An AC servo motor's rear end carries the rear bearing and houses the encoder. Positions run rearward from the joint face and out from the shaft axis. The housing is 192 mm square, with a 178 mm bore 9 mm deep, four M10 threads on a 215 mm circle, and a 4 mm dowel that stands out 4 mm, 73 mm up and 87 mm aside. The 62 × 16 mm bearing ends at the joint face, must slide, and has a spring 2.5 mm high behind it. The 24 mm shaft tail ends at 8 mm. The encoder, 56 mm across, ends at 45 mm, and its holder is screwed down at 12.6 mm, 38 mm either side. A cover 9 mm deep inside closes the back with four M6 screws on a 165 mm circle, the first 36° up from the level on the dowel's side. A signal socket with a 15.6 mm tail sits 94 mm up and 43 mm aside, at 20 mm, on the dowel's side. The lead of the winding's temperature sensor comes rearward 39 mm down and 27 mm to the other side, with a 6 × 8 mm plug; the plug's socket stands beside the encoder on a 4 mm peg. The bearing brings 550 N, and an M8 lifting point 88 mm up and 41 mm aside, away from the signal socket, brings 425 N. Coolant stays out; 1500 a year.

Two rooms have to fit into one short part: one open to the front for the winding's leads, and one open to the rear for the encoder. Gravity die casting in A356 gives both without cores, since each draws out along the axis with 1.5° of draft.

The shield is 40 mm thick. The encoder's well is 109 mm wide with a 7 mm floor, and the leads' room runs round it behind a 6.6 mm wall. The bearing boss reaches 19 mm forward, past the whole bearing. Its seat is turned to 62.02 mm, so the outer ring can slide.

The register is 177.88 mm with an O-ring groove. Two cast posts carry the encoder's holder. A 12 mm notch leads from the well to the signal socket's hole, so the wiring stays inside the seal. The lifting thread is 19 mm deep because the aluminium is soft. Joint faces, seats and threads are machined.

The part in FreeCAD (millimetres):

```python
"""Rear shield. z runs rearward from the joint face, y is up; REAR_X, SHAFT_BACK and SIGNAL_X count from the motor's front flange."""

import math
import FreeCAD as App
import Part
from FreeCAD import Vector

SIDE, CORNERS = 192, 240
FRONT_L, HOUSING_L, REAR_L = 72, 242, 40
REAR_X = FRONT_L + HOUSING_L
BEYOND = 124  # a radius clear of the corners
STOCK = 1.5  # machining stock on castings
DRAFT, CAST_FILLET = 1.5, 1.5
LEAD_IN = 0.5
PITCH = {2.5: 0.45, 3: 0.5, 4: 0.7, 5: 0.8, 6: 1, 8: 1.25, 10: 1.5, 12: 1.75}
TAP_DRILL = {2.5: 2.05, 3: 2.5, 4: 3.3, 5: 4.2, 6: 5, 8: 6.8, 10: 8.5, 12: 10.2}
CLEARANCE = {2.5: 2.9, 3: 3.4, 4: 4.5, 5: 5.5, 6: 6.6, 8: 9, 10: 11}  # ISO 273 medium
BOLT_R = 215 / 2
EJECTOR_DEPTH = 0.3
REAR_EJECTOR = (5, 86, 61)
BORE_R = 89
REGISTER_R, REGISTER_L, ROOM_R = BORE_R - 0.06, 8, 84.5  # H8/e7
GROOVE_R, GROOVE_FROM, GROOVE_W = 87.45, 2.5, 2.8
TIE_M = 10
TIE_SINK_D = 18
TIE_SINK = 7.5
DOWEL_D = 4
DOWEL_R = 113.5
DOWEL_ANGLE = 40
DOWEL_DEPTH = 6
DOWEL_PLAY = 0.2
REAR_BEARING = (30, 62, 16)
WAVE_ROOM = 2.5
REAR_DRAFT, REAR_EDGE = 1, 1.5
REAR_WEB, REAR_WALL, REAR_BOSS_R, REAR_BOSS_L, REAR_HOLE_R = 7, 6, 39, 19, 14
WELL_R, WELL_WALL_R = 54.5, 60  # the encoder's well
NOTCH_ANGLE, NOTCH_FROM, NOTCH_TO, NOTCH_W, NOTCH_DEPTH = 56, 48, 66, 12, 14  # the harness's way
POST_R, POST_D, POST_M, POST_THREAD = 38, 11, 3, 7
SENSOR_HOLE_D, SENSOR_HOLE_R = 12, 47  # the sensor's lead comes straight through the well's floor, with its plug
SENSOR_SOCKET_R, SENSOR_SOCKET_ANGLE, PEG_D, PEG_L = 44, 115, 4, 4.5
COVER_M = 6
COVER_SCREW_R = 82.5
COVER_SCREW_ANGLE = 36
COVER_THREAD = 13
EYE_AT, EYE_M, EYE_THREAD = (-41, 88), 8, 19
SIGNAL_X = 334
SIGNAL_Y = 43
SIGNAL_PAD = 94
SIGNAL_PAD_W = 36
SIGNAL_M, SIGNAL_SCREWS, SIGNAL_THREAD, SIGNAL_HOLE, SIGNAL_HOLE_DEPTH = 2.5, 28, 7.5, 16, 32
SLOTS = 36
FIRST_COIL = 95
SLOT_ANGLE = 360 / SLOTS
SENSOR_COIL = 14
SHAFT_BACK = 322
ENCODER_FACE = 6
SPRING_T = 0.4
TETHER_GAP = 1
POST_Z = SHAFT_BACK + ENCODER_FACE - TETHER_GAP - SPRING_T - REAR_X


def polar(r, angle):
    return r * math.cos(math.radians(angle)), r * math.sin(math.radians(angle))


def circle_of(r, count, start=0):
    return [polar(r, start + 360 * k / count) for k in range(count)]


def turned(point, angle):
    return polar(math.hypot(*point), math.degrees(math.atan2(point[1], point[0])) + angle)


def lean(depth, angle=DRAFT):
    return depth * math.tan(math.radians(angle))


def pilot_depth(m, thread):
    return thread + 2.5 * PITCH[m]


BOLTS = circle_of(BOLT_R, 4, 45)
COVER_SCREWS = circle_of(COVER_SCREW_R, 4, COVER_SCREW_ANGLE)
POSTS = circle_of(POST_R, 2)
DOWEL = polar(DOWEL_R, DOWEL_ANGLE)
SENSOR_ANGLE = FIRST_COIL + SENSOR_COIL * SLOT_ANGLE
SENSOR_HOLE, SENSOR_SOCKET = polar(SENSOR_HOLE_R, SENSOR_ANGLE), polar(SENSOR_SOCKET_R, SENSOR_SOCKET_ANGLE)
SIGNAL_HOLES = circle_of(SIGNAL_SCREWS / math.sqrt(2), 4, 45)


def register_contour(face, way, radius=REGISTER_R):
    end = face + way * REGISTER_L
    return [(ROOM_R - 1, end), (radius - LEAD_IN, end), (radius, end - way), (radius, face), (BEYOND, face)]


REAR_SEAT_R = REAR_BEARING[1] / 2 + 0.01
REAR_SEAT_CONTOUR = [(REAR_BOSS_R + 1, -REAR_BOSS_L), (REAR_SEAT_R + LEAD_IN, -REAR_BOSS_L), (REAR_SEAT_R, 1 - REAR_BOSS_L), (REAR_SEAT_R, WAVE_ROOM),
                     (REAR_HOLE_R, WAVE_ROOM), (REAR_HOLE_R, REAR_WEB + 1)]


def outline(points, origin=Vector(0, 0, 0), up=Vector(0, 0, 1)):
    """A wire through the points, with the corners rounded that give a radius."""
    corners = [origin + Vector(p[0], 0, 0) + up * p[1] for p in points]
    rounds = []
    for k, corner in enumerate(corners):
        if len(points[k]) == 2:
            rounds.append([corner])
            continue
        radius = points[k][2]
        back = (corners[k - 1] - corner).normalize()
        on = (corners[(k + 1) % len(corners)] - corner).normalize()
        half = back.getAngle(on) / 2
        reach = radius / math.tan(half)
        middle = corner + (back + on).normalize() * (radius / math.sin(half) - radius)
        rounds.append([corner + back * reach, middle, corner + on * reach])
    edges = []
    for k, spots in enumerate(rounds):
        edges.append(Part.LineSegment(rounds[k - 1][-1], spots[0]).toShape())
        if len(spots) == 3:
            edges.append(Part.Arc(*spots).toShape())
    return Part.Wire(edges)


def revolved(points):
    return Part.Face(outline(points)).revolve(Vector(0, 0, 0), Vector(0, 0, 1), 360)


def octagon_points(side, corners, radius):
    a, b = side / 2, corners / math.sqrt(2) - side / 2
    return [(*turned(p, 90 * k), radius) for k in range(4) for p in ((a, -b), (a, b))]


def octagon(side, corners, z, inset=0.0, radius=2):
    return outline(octagon_points(side - 2 * inset, corners - 2 * inset, radius), Vector(0, 0, z), Vector(0, 1, 0))


def turn_away(part, contour, z):
    """Takes off all that lies between a contour and the level z."""
    closing = [p for p in ((contour[-1][0], z), (contour[0][0], z)) if p not in contour]
    return part.cut(revolved(contour + closing))


def drilled(d, depth, wide=0, wide_depth=0):
    """A blind hole down from z = 0 that ends in the drill's point; its first part may be wider."""
    mouth = [(wide / 2, 0), (wide / 2, -wide_depth), (d / 2, -wide_depth)] if wide else [(d / 2, 0)]
    return revolved([(0, 0), *mouth, (d / 2, -depth), (0, -depth - lean(d / 2, 20))])


def tapped(m, thread):
    return drilled(TAP_DRILL[m], pilot_depth(m, thread), m, thread)


def sink(part, hole, points, way):
    """Sinks the hole at each point into a face that looks that way."""
    turn = App.Rotation(Vector(0, 0, 1), Vector(*way))
    return part.cut([hole.transformed(App.Placement(Vector(*p), turn).toMatrix()) for p in points])


def bore(part, points, d, z0, z1):
    return part.cut([Part.makeCylinder(d / 2, z1 - z0, Vector(x, y, z0)) for x, y in points])


def rear_shield_casting():
    nose, back, boss_end, floor = -REGISTER_L - STOCK, REAR_L + STOCK, -REAR_BOSS_L - STOCK, REAR_L - REAR_WALL
    part = Part.makeLoft([octagon(SIDE, CORNERS, -STOCK), octagon(SIDE, CORNERS, REAR_L - REAR_EDGE, lean(REAR_L + 2, REAR_DRAFT)),
                          octagon(SIDE, CORNERS, back, lean(REAR_L + 2, REAR_DRAFT) + REAR_EDGE + STOCK)], True, True)
    part = part.fuse(revolved([(0, nose), (BORE_R + STOCK, nose), (BORE_R + STOCK + 0.4, -STOCK, CAST_FILLET), (SIDE / 2 - 1, -STOCK),
                               (SIDE / 2 - 1, 0), (0, 0)])).removeSplitter()
    # The room for the leads, round the encoder's well
    part = part.cut(revolved([(0, nose), (ROOM_R, nose), (ROOM_R - lean(floor - nose), floor, 4), (WELL_WALL_R + lean(floor), floor, 4),
                              (WELL_WALL_R, 0, 5), (0, 0)]))
    part = part.fuse(revolved([(0, boss_end), (REAR_BOSS_R, boss_end), (REAR_BOSS_R + 1, 0, 3), (REAR_BOSS_R + 6, 0),
                               (REAR_BOSS_R + 6, 1), (0, 1)])).removeSplitter()
    part = part.cut(revolved([(0, boss_end), (REAR_SEAT_R - STOCK, boss_end), (REAR_SEAT_R - 2.2, WAVE_ROOM - STOCK, CAST_FILLET),
                              (REAR_HOLE_R - 2, WAVE_ROOM - STOCK), (REAR_HOLE_R - STOCK, REAR_WEB),
                              (WELL_R - lean(back - REAR_WEB), REAR_WEB, 3), (WELL_R, back), (0, back)]))
    posts = [Part.makeCone(POST_D / 2 + 0.5, POST_D / 2, POST_Z + STOCK - REAR_WEB + 1, Vector(x, y, REAR_WEB - 1))
             for x, y in POSTS]  # posts of the encoder's holder
    bosses = [Part.makeCone(COVER_M + 0.5, COVER_M + 1.2, COVER_THREAD + 2, Vector(x, y, floor + 1 - (COVER_THREAD + 2)))
              for x, y in COVER_SCREWS]  # bosses of the cover screws
    part = part.fuse(posts + bosses).removeSplitter()
    mark, across, up = REAR_EJECTOR
    return part.cut([Part.makeCone(mark / 2, mark / 2 + 0.1, 2 * STOCK, Vector(u * across, v * up, REAR_L - EJECTOR_DEPTH))
                     for u in (-1, 1) for v in (-1, 1)])


def notch_point(r, across):
    return Vector(*turned((r, across), NOTCH_ANGLE), REAR_L)


part = rear_shield_casting()
part = turn_away(part, [(0, REAR_L), (BEYOND, REAR_L)], 2 * REAR_L)
part = turn_away(part, register_contour(0, -1), -2 * REGISTER_L)
part = turn_away(part, REAR_SEAT_CONTOUR + [(0, REAR_SEAT_CONTOUR[-1][1])], -REAR_L)
part = part.cut(revolved([(GROOVE_R, -GROOVE_FROM - GROOVE_W), (BORE_R, -GROOVE_FROM - GROOVE_W), (BORE_R, -GROOVE_FROM), (GROOVE_R, -GROOVE_FROM)]))
part = bore(part, BOLTS, CLEARANCE[TIE_M], 0, REAR_L)
part = bore(part, BOLTS, TIE_SINK_D, REAR_L - TIE_SINK, REAR_L)
part = sink(part, tapped(COVER_M, COVER_THREAD), [(x, y, REAR_L) for x, y in COVER_SCREWS], (0, 0, 1))
part = sink(part, tapped(EYE_M, EYE_THREAD), [(*EYE_AT, REAR_L)], (0, 0, 1))
part = sink(part, drilled(DOWEL_D + DOWEL_PLAY, DOWEL_DEPTH), [(*DOWEL, 0)], (0, 0, -1))
part = bore(part, POSTS, POST_D + 3, POST_Z, REAR_L)
part = sink(part, tapped(POST_M, POST_THREAD), [(x, y, POST_Z) for x, y in POSTS], (0, 0, 1))
part = bore(part, [SENSOR_HOLE], SENSOR_HOLE_D, -REAR_WEB / 2, REAR_L)
part = sink(part, drilled(PEG_D, PEG_L + 0.5), [(*SENSOR_SOCKET, REAR_WEB)], (0, 0, 1))
half = NOTCH_W / 2
notch = Part.Wire([
    Part.LineSegment(notch_point(NOTCH_FROM, -half), notch_point(NOTCH_TO, -half)).toShape(),
    Part.Arc(notch_point(NOTCH_TO, -half), notch_point(NOTCH_TO + half, 0), notch_point(NOTCH_TO, half)).toShape(),
    Part.LineSegment(notch_point(NOTCH_TO, half), notch_point(NOTCH_FROM, half)).toShape(),
    Part.Arc(notch_point(NOTCH_FROM, half), notch_point(NOTCH_FROM - half, 0), notch_point(NOTCH_FROM, -half)).toShape(),
])
part = part.cut(Part.Face(notch).extrude(Vector(0, 0, -NOTCH_DEPTH)))
pad = Vector(SIGNAL_Y, SIGNAL_PAD, SIGNAL_X - REAR_X)
# the signal socket's flat and its hole
part = part.cut(Part.makeBox(SIGNAL_PAD_W, 2 * STOCK, 2 * REAR_L, pad - Vector(SIGNAL_PAD_W / 2, 0, REAR_L)))
part = part.cut(Part.makeCylinder(SIGNAL_HOLE / 2, SIGNAL_HOLE_DEPTH, pad, Vector(0, -1, 0)))
part = sink(part, tapped(SIGNAL_M, SIGNAL_THREAD), [(pad.x + v, pad.y, pad.z + u) for u, v in SIGNAL_HOLES], (0, 1, 0))

result = part.removeSplitter()
Part.show(result)
```
